Background: a short pushrod in a wiper drive runs on a ball at each end, and its ends lie 13 mm apart in depth over 230 mm. Each end needs a socket. Heights are from the ball's centre, which lies in the middle of the rod's plate.

- Ball 12 mm, on an 8 mm neck; its flat tip is at +4.8.
- Rod plate 2.5 mm thick, with an 18 mm hole and four 3 mm keyholes on a 9.5 mm radius, 25° either side of the rod's axis. The socket is made in place.
- A rubber boot with a 15.3 mm bore stretches over the socket's rear rim, between -2.75 and -4.5.
- Drive: up to 1,118 N along the rod, both ways.
- Pull off the ball: 63 N from the slope, up to 19 N from the boot.
- Pushed on by hand tool, at 150 N or less.
- Greased, closed against dirt from the front, -30 to +80 °C.
- 100,000 a year.

Drive and retention want opposite things, stiffness and give, so they go to different parts of the rim. Along the rod, two solid cheeks about 3 mm thick take the 1,118 N and pass it to the plate. Across the rod, two fingers 1.1 mm thick, freed by 1 mm slits, spread over the ball and close 0.3 mm behind it.

Because the rod's slope always pulls at one end or the other, the cheeks close behind the ball as well, by 0.1 mm. I expect a hold of about 97 N when hot, against 82 N of pull; this must be tested.

Acetal slides well on greased steel and is springy enough for the fingers. It is injection moulded through the rod's eye. Flanges 24 mm across grip both faces, and the keyholes hold the cheeks out against the steel as the plastic shrinks.

The seat is 12.1 mm, for 0.1 mm of play. A domed crown closes the front. Over the cheeks the rear rim is 16.3 mm across, which spreads the boot by 1 mm.

CAD program (CadQuery, mm):

```python
"""Closed socket."""

from math import cos, radians, sin, sqrt, tan
import cadquery as cq


def polar(length, angle):
    return (length * cos(radians(angle)), length * sin(radians(angle)))


BALL_D = 12
BALL_PLAY = 0.1
EYE_WALL, KEY_D, KEY_OUT, KEY_ANGLE = 3, 3, 0.5, 25  # four keyholes in each rod eye anchor its socket
SOCKET_FRONT_T, SOCKET_REAR_T, LIP_D, LIP_DEPTH = 2, 1.5, 16.3, 4.5
SNAP, LIP_LEAD_IN, FINGER_T, FINGER_ANGLE, FINGER_SLIT = 0.3, 0.6, 1.1, 100, 1
CHEEK_SNAP = 0.1  # the short rod slopes and pulls its sockets off their balls, so their cheeks close behind the ball too
CAP_SOCKET_D = 24
SOCKET_WALL = 2
CROWN_D = 8
CROWN_DEPTH = 0.4
ROD_T = 2.5


def turned(corners):
    """A solid about z from corners (r, z, radius)."""
    body = cq.Workplane("XZ").polyline([corner[:2] for corner in corners]).close().revolve(360, (0, 0), (0, 1))
    for r, z, radius in corners:
        if radius:
            body = body.edges("%CIRCLE").filter(
                lambda e: abs(e.radius() - r) < 1e-4 and abs(e.Center().z - z) < 1e-4
            ).fillet(radius)
    return body


def rod_eye(ball_d):
    """The socket shrinks tight into the keyholes, which hold its cheeks out against the eye and stop it turning."""
    keys = [polar(ball_d / 2 + EYE_WALL + KEY_OUT, end + side * KEY_ANGLE) for end in (0, 180) for side in (1, -1)]
    return (
        cq.Workplane("XY", origin=(0, 0, -ROD_T / 2))
        .circle(ball_d / 2 + EYE_WALL).extrude(ROD_T)
        .pushPoints(keys).circle(KEY_D / 2).extrude(ROD_T)
    )


def finger_sectors(wider=0):
    """The two sectors across the rod, with each side moved out by so much."""
    root = -wider / sin(radians(FINGER_ANGLE / 2))
    near, far = 1, LIP_D
    near_x, far_x = [(y - root) * tan(radians(FINGER_ANGLE / 2)) for y in (near, far)]
    return (
        cq.Workplane("XY")
        .polyline([(-near_x, near), (near_x, near), (far_x, far), (-far_x, far)]).close()
        .extrude(LIP_D, both=True)
        .mirror("XZ", union=True)
    )


face, seat_r, throat_r, dome_r = ROD_T / 2, (BALL_D + BALL_PLAY) / 2, BALL_D / 2 - SNAP, BALL_D / 2 + SOCKET_WALL
front, rear, top, throat = face + SOCKET_FRONT_T, -face - SOCKET_REAR_T, dome_r - 0.5, -sqrt(seat_r**2 - throat_r**2)
crown = [(dome_r, front, 0.5), (dome_r - 1.5, top, 2), (CROWN_D / 2, top, 0), (CROWN_D / 2 - CROWN_DEPTH, top - CROWN_DEPTH, 0), (0, top - CROWN_DEPTH, 0)]

socket = (
    turned([(0, -LIP_DEPTH, 0), (LIP_D / 2, -LIP_DEPTH, 0), (LIP_D / 2, rear, 0), (CAP_SOCKET_D / 2, rear, 0.5), (CAP_SOCKET_D / 2, -face, 0), (0, -face, 0)])
    .union(rod_eye(BALL_D))
    .union(turned([(0, face, 0), (CAP_SOCKET_D / 2, face, 0), (CAP_SOCKET_D / 2, front, 1.2), *crown]))
)

# Seat and throat
seat_top = top - SOCKET_WALL
seat = (
    cq.Workplane("XZ")
    .moveTo(0, -LIP_DEPTH)
    .lineTo(throat_r + LIP_LEAD_IN, -LIP_DEPTH)
    .lineTo(throat_r, throat)
    .threePointArc((seat_r, 0), (sqrt(seat_r**2 - seat_top**2), seat_top))
    .lineTo(0, seat_top)
    .close()
    .revolve(360, (0, 0), (0, 1))
)
socket = socket.cut(seat)

# The cheeks let the ball pass; those of a closed socket have to give a little
cheeks = cq.Workplane("XY").circle(BALL_D / 2 - CHEEK_SNAP).extrude(-LIP_DEPTH).cut(finger_sectors())
socket = socket.cut(cheeks)

# The slit round each finger
slit_plane = cq.Workplane("XY", origin=(0, 0, face))
fingers = slit_plane.circle(seat_r + FINGER_T).extrude(-face - LIP_DEPTH).intersect(finger_sectors(-FINGER_SLIT / 2))
slits = (
    slit_plane.circle(seat_r + FINGER_T + FINGER_SLIT).extrude(-face - LIP_DEPTH)
    .intersect(finger_sectors(FINGER_SLIT / 2))
    .cut(fingers)
)
result = socket.cut(slits)
```
